- Carries two magnet rings on the tail of a motor shaft: one for a speed generator, one for position switches.
- Datum: the shaft's shoulder, z = 0, z rearward; the key is at +y.
- Shaft stub: 19.97 mm, ending at z = 33; key 6 x 6 x 20 centred at z = 17, its top 12.5 mm from the axis. An M8 screw with a 23 mm washer clamps the hub against the shoulder.
- Generator ring: bore 42, outside 49, 12 long, z = 11 to 23; poles round its outside; needs a magnetic path inside it.
- Position ring: bore 32, outside 48, 4 long, rear face at z = 34; poles on that face.
- Each bore has a flat, 1 mm deep, to be set at +x.
- The fixed core around has a 50.4 mm bore.
- 2,000 rpm, both ways.
- 3,000 a year.

Both rings slide on from the rear, so the hub steps down that way: a 45 mm collar to z = 11, then 41.94 mm, then 31.94 mm from z = 30. Each ring stops against a shoulder and has 0.06 mm for glue.

The generator ring's flux closes through the hub, which calls for steel. A free-cutting grade suits a piece turned from bar, and it is blackened against rust.

The angle between position ring and shaft times the motor's current. It is therefore fixed by shape: a broached keyway, and flats milled 90 degrees from it that match those in the rings.

At 34 mm the hub stands 1 mm past the stub, so the washer clamps the hub and not the shaft's end. The keyway reaches 12.8 mm from the axis and leaves about 3 mm of steel under the smaller seat.

The part in build123d (millimetres):

```python
"""Tacho hub."""

from build123d import *

HOUSING_AT, HOUSING_L = 72, 286
REAR_AT = HOUSING_AT + HOUSING_L
LEAD_IN = 0.5
GLUE_GAP = 0.06
STUB_D = 20
STUB_AT = 324
TACHO_KEY = (6, 6, 20, 3.5, 341)
KEY_ROOM = 0.3
TACHO_AT, TACHO_SHEETS, TACHO_SHEET_T = 336, 20, 0.5
TACHO_L = TACHO_SHEETS * TACHO_SHEET_T
TACHO_MAGNET, POSITION_MAGNET = (42, 49, 12), (32, 48, 4)  # bore, outside, length
MAGNET_FLAT = 1  # in each ring's bore, under a north pole and in line with one of the rotor's
TACHO_HUB_L, TACHO_HUB_COLLAR = REAR_AT - STUB_AT, 45


def section(points, plane=Plane.XZ):
    """A closed outline; a third number rounds that corner."""
    with BuildSketch(plane) as sketch:
        outline = [p[:2] for p in points]
        area = sum(a[0] * b[1] - b[0] * a[1] for a, b in zip(outline, outline[1:] + outline[:1]))
        Polygon(*(outline if area > 0 else outline[::-1]), align=None)
        for u, v, radius in (p for p in points if len(p) > 2):
            fillet(sketch.vertices().sort_by_distance((u, v, 0))[0], radius)
    return sketch.sketch


def half_section(rows):
    """The half section of a turned piece, from rows of diameter and z."""
    return section([(d / 2, *rest) for d, *rest in rows])


def stepped(steps):
    """A shaft's profile from rows of diameter, from, to and chamfer; each step has its chamfer on the side of the next smaller one."""
    points = []
    for k, (d, start, end, edge) in enumerate(steps):
        points += [(d - 2 * edge, start), (d, start + edge)] if k == 0 or steps[k - 1][0] < d else [(d, start)]
        points += [(d, end - edge), (d - 2 * edge, end)] if k == len(steps) - 1 or steps[k + 1][0] < d else [(d, end)]
    return points


def hub_keyway(key, bore):
    """How far from the axis a hub's keyway reaches."""
    return bore / 2 + key[1] - key[3] + KEY_ROOM


TACHO_MAGNET_AT = TACHO_AT - (TACHO_MAGNET[2] - TACHO_L) / 2
TACHO_HUB_STEPS = [(TACHO_HUB_COLLAR, 0, TACHO_MAGNET_AT - STUB_AT, LEAD_IN), (TACHO_MAGNET[0] - GLUE_GAP, TACHO_MAGNET_AT - STUB_AT, TACHO_HUB_L - POSITION_MAGNET[2], LEAD_IN),
                   (POSITION_MAGNET[0] - GLUE_GAP, TACHO_HUB_L - POSITION_MAGNET[2], TACHO_HUB_L, LEAD_IN)]
HUB_FLATS = [(magnet[0] / 2 - MAGNET_FLAT - GLUE_GAP / 2, step[1]) for magnet, step in zip((TACHO_MAGNET, POSITION_MAGNET), TACHO_HUB_STEPS[1:])]  # x, and the z where it begins

with BuildPart() as hub:
    revolve(half_section([(STUB_D, LEAD_IN), (STUB_D + 1, 0), *stepped(TACHO_HUB_STEPS), (STUB_D, TACHO_HUB_L)]), Axis.Z)
    Box(TACHO_KEY[0], hub_keyway(TACHO_KEY, STUB_D), TACHO_HUB_L, align=(Align.CENTER, Align.MIN, Align.MIN), mode=Mode.SUBTRACT)
    with Locations([(x, 0, z) for x, z in HUB_FLATS]):
        Box(MAGNET_FLAT + 1, STUB_D, TACHO_HUB_L, align=(Align.MIN, Align.CENTER, Align.MIN), mode=Mode.SUBTRACT)

result = hub.part
```
